A pocket scale needs a spring whose strain tells the weight, read by four foil gauges of 6×4 mm. Origin at the beam's centre; x along it, z up; mm.
- Fixed end: stands on a steel pad, 7×12, centred at x −20, z −3; two M2.5 screws from below at y ±3 reach 4.5 deep.
- Free end: carries an equal pad at x 20, z 3; two M2.5 screws from above at y ±3 reach 4.8 deep.
- Between the pads, steel plates lie 1 mm beyond both faces and must not be touched.
- Full load is 9.81 N, 36,500 times, on a platform that reaches 29 mm from the centre along x. Its place must not change the reading.
- Output at full load: at least 1 mV/V.
- A stop under the free end acts at about 1.5 times full load.

A simple cantilever would read the load's lever as well as its weight. Two cross bores of 4.5 mm, 18 mm apart and joined by a 3 mm slot, turn the beam into a parallelogram with four thin webs, which reads the force alone if the webs are alike. As cut they never quite are, so once the bridge is wired they are filed until a weight reads the same at every corner of the platform.

The gauge faces are milled to 5.5 mm over a flat of 26 mm, which leaves webs of 0.5 mm. Each bears 9.81 x 18 / 4 = 44 N·mm, or 92 MPa across the 11.5 mm width. At the stop that becomes about 140 MPa. Webs of 0.7 mm would halve the strain and the signal.

Aluminium 7075-T6 yields near 500 MPa and stretches three times as much as steel at the same stress. I estimate 1.4 mV/V.

The blank is sawn from flat bar, 47 x 11.5 x 6 mm, and tapped while solid. Bores, slot and gauge faces are then cut in one set-up, so the webs don't depend on the bar's own faces.

CAD program (FreeCAD, mm):

```python
"""Load cell beam."""

import math

import FreeCAD as App
import Part
from FreeCAD import Vector

BEAM_L = 47
BEAM_W = 11.5
BEAM_H = 6
BORE_D, BORE_PITCH, BEAM_SLOT = 4.5, 18, 3  # two reamed bores make the webs, and a slot joins them
LAND_L, LAND_H, LAND_R = 26, 5.5, 3  # the gauges' faces are milled in one set-up with the bores
THREAD = 2.5
HOLES_X = 40
HOLES_Y = 6


def joined_bores(pitch, diameter, slot, z=0):
    """Two round ends joined by a slot, across the beam's width."""
    r = diameter / 2
    h = slot / 2
    x = pitch / 2 - math.sqrt(r**2 - h**2)
    tip = pitch / 2 + r
    y = -BEAM_W / 2
    p1 = Vector(-x, y, z - h)
    p2 = Vector(x, y, z - h)
    p3 = Vector(x, y, z + h)
    p4 = Vector(-x, y, z + h)
    outline = Part.Wire([
        Part.LineSegment(p1, p2).toShape(),
        Part.Arc(p2, Vector(tip, y, z), p3).toShape(),
        Part.LineSegment(p3, p4).toShape(),
        Part.Arc(p4, Vector(-tip, y, z), p1).toShape(),
    ])
    return Part.Face(outline).extrude(Vector(0, BEAM_W, 0))


def beam_window():
    """The two bores and their slot, seen from the front."""
    return joined_bores(BORE_PITCH, BORE_D, BEAM_SLOT)


land_z = LAND_H / 2 + LAND_R
lands = [joined_bores(LAND_L, 2 * LAND_R, 2 * LAND_R, z) for z in (-land_z, land_z)]

holes = [
    Part.makeCylinder(THREAD / 2, BEAM_H, Vector(x, y, -BEAM_H / 2))
    for x in (-HOLES_X / 2, HOLES_X / 2)
    for y in (-HOLES_Y / 2, HOLES_Y / 2)
]

beam = Part.makeBox(BEAM_L, BEAM_W, BEAM_H, Vector(-BEAM_L / 2, -BEAM_W / 2, -BEAM_H / 2))
for tool in [beam_window()] + lands + holes:
    beam = beam.cut(tool)

result = beam
Part.show(result)
```
